The aircraft's rear right corner needs a copper-coloured accent that also hides the seam between top shell and frame. Datum: x = 0 on the centre plane, right negative, y rearward, z up.

The body's side wall stands at x = -29.6 and its tail wall at y = 66, both taken at z = 60 and leaning 0.7° inward as they rise; the corner between them has R4. The roof runs straight across between these points (x, z), and smoothly from row to row; the first two of each row are the top and the foot of a small step:
- y = 25: (-19.5, 82.9), (-20.2, 82.2), (-25, 80.4), (-36, 72)
- y = 48: (-19.2, 79.3), (-19.9, 78.6), (-24.5, 77.6), (-36, 70.5)
- y = 70: (-19, 76.1), (-19.7, 75.4), (-24.5, 74.9), (-36, 69.5)

The seam runs at z = 71.8 at y = 48, and 71.2 at the tail. The top shell above it is screwed on and must still come off; the frame's walls below it stand 0.09 mm further in. An air scoop ends at y = 38, so stay behind y = 40. Stay above z = 60 and within 1.5 mm of the body. It carries no load but handling. We need 50,000 a year.

This is a skin that has to follow three surfaces of the body at once: roof, side and tail. I mould it in ABS, which takes copper paint well, and glue it to the top shell alone: glue below the seam would bond the shell to the frame.

Its inside is the body's own surface moved out by 0.06 mm, which leaves room for a film of glue. Below the seam it clears the frame by 0.15 mm, and that gap stays dry. The outside lies 1.1 to 1.3 mm further out, so, measured square to the body's surfaces, the cap stays inside the 1.5 mm allowed.

In plan it begins at about y = 44, clear of the scoop, and wraps round the tail corner, which locates it both ways. The lower edge drops to z = 64 between y = 55 and 61, and runs at 67.5 across the tail; both are below the seam, so the seam is hidden there. The cut edges lean 3.5°, because the two halves of the mould shut on each other along them.

The part in FreeCAD (millimetres):

```python
"""Corner cap right."""

import math
import FreeCAD as App
import Part
from FreeCAD import Vector

DRAFT, SHUT_OFF = 0.7, 3.5  # the edges of notches and steps lean further, where the halves of a mould shut on each other
TAIL_X, TAIL_Y = 29.6, 66
ROOF = [(-99, 80.6, 13, 80.4, 29, 78.6, 76), (-92, 84.3, 14, 84, 29.5, 81.4, 78.2), (-85, 87, 15.2, 86.5, 30, 83.2, 79.3),
        (-76, 88.9, 16.6, 88.2, 30, 84.2, 78.8), (-55, 90.2, 19, 89, 29.5, 84.3, 76.6), (-25, 89.7, 19.5, 88.3, 27.5, 84.4, 75.4),
        (0, 87.7, 19.5, 86.2, 26, 83, 74), (25, 84.3, 19.5, 82.9, 25, 80.4, 72), (48, 80.6, 19.2, 79.3, 24.5, 77.6, 70.5), (70, 77, 19, 76.1, 24.5, 74.9, 69.5)]
CORNER_CAP = [(19.5, 47), (23.5, 43.5), (32, 51.5), (32, 69), (22.5, 69), (22, 58)]
CAP_FOOT, CAP_WALL = [(40, 74), (50, 70.5), (55, 64), (61, 64), (66, 67.5), (90, 67.5)], 1.1


def tan(degrees):
    return math.tan(math.radians(degrees))


def both(half):
    """A whole outline from its +x half."""
    return [*half, *((-p[0], *p[1:]) for p in reversed(half))]


def corners(points):
    """Each corner with the unit vectors of the sides that arrive and leave, and its radius."""
    at = [Vector(p[0], p[1], 0) for p in points]
    return [(b, (b - a).normalize(), (c - b).normalize(), p[2] if len(p) > 2 else 0)
            for a, b, c, p in zip(at[-1:] + at, at, at[1:] + at[:1], points)]


def inset(points, d):
    """The outline moved inward by d."""
    sense = math.copysign(1, sum(a[0] * b[1] - a[1] * b[0] for a, b in zip(points, [*points[1:], points[0]])))
    moved = []
    for at, u, v, r in corners(points):
        p = at + Vector(-u.y - v.y, u.x + v.x, 0) * (sense * d / (1 + u.dot(v)))
        moved.append((p.x, p.y, r and max(r - d * sense * math.copysign(1, u.cross(v).z), 0.3)))
    return moved


def outline(points, z=0):
    """A closed wire at height z through corners (x, y) or (x, y, radius)."""
    ends = []
    for at, u, v, r in corners(points):
        at, half = at + Vector(0, 0, z), math.acos(max(-1, min(1, u.dot(v)))) / 2
        mid = at + (v - u).normalize() * (r / math.cos(half) - r) if r else None
        ends.append((at - u * (r * math.tan(half)), mid, at + v * (r * math.tan(half))))
    edges = []
    for (a, mid, b), following in zip(ends, ends[1:] + ends[:1]):
        if mid is not None:
            edges.append(Part.Arc(a, mid, b).toShape())
        edges.append(Part.LineSegment(b, following[0]).toShape())
    return Part.Wire(edges)


def stack(points, *levels):
    """A solid through the outline at levels (z, inset)."""
    return Part.makeLoft([outline(inset(points, d), z) for z, d in levels], True, True)


def taper(points, z0, z1, draft=DRAFT):
    """The outline at z0, drawn to z1 with draft."""
    return stack(points, (z0, 0), (z1, abs(z1 - z0) * tan(draft)))


def beside(line, z):
    """All that lies between a side line and the height z."""
    points = [Vector(-90, y, h) for y, h in [*line, (line[-1][0], z), (line[0][0], z)]]
    return Part.Face(Part.makePolygon(points + points[:1])).extrude(Vector(180, 0, 0))


def under(line):
    return beside(line, -30)


def roof(drop):
    """The creased roof, lofted from nose to tail, lowered by drop."""
    wires = []
    for y, crown, xc, zc, xs, zs, eaves in ROOF:
        side = [(xc, zc - drop), (xc + 0.7, zc - 0.7 - drop), (xs - 0.35 * drop, zs - 1.1 * drop), (36, eaves - 1.5 * drop), (36, 58)]
        ring = [Vector(x, y, z) for x, z in both(side)]
        edges = [Part.LineSegment(a, b).toShape() for a, b in zip(ring, ring[1:])]
        edges.append(Part.Arc(ring[-1], Vector(0, y, crown - drop), ring[0]).toShape())
        wires.append(Part.Wire(edges))
    return Part.makeLoft(wires, True, False, False, 8)


def cap_plan():
    return taper(inset(CORNER_CAP, -0.6), 63, 85, SHUT_OFF)


def cap_skin(out):
    return roof(-out).common(stack(both([(TAIL_X, 20), (TAIL_X, TAIL_Y, 4)]), (60, -out), (95, 35 * tan(DRAFT) - out)))


def make_corner_cap_left():
    cap = cap_skin(CAP_WALL + 0.06).common(cap_plan())
    return cap.cut(cap_skin(0.06)).cut(under(CAP_FOOT))


piece = make_corner_cap_left()

result = piece.mirror(Vector(0, 0, 0), Vector(1, 0, 0))
Part.show(result)
```
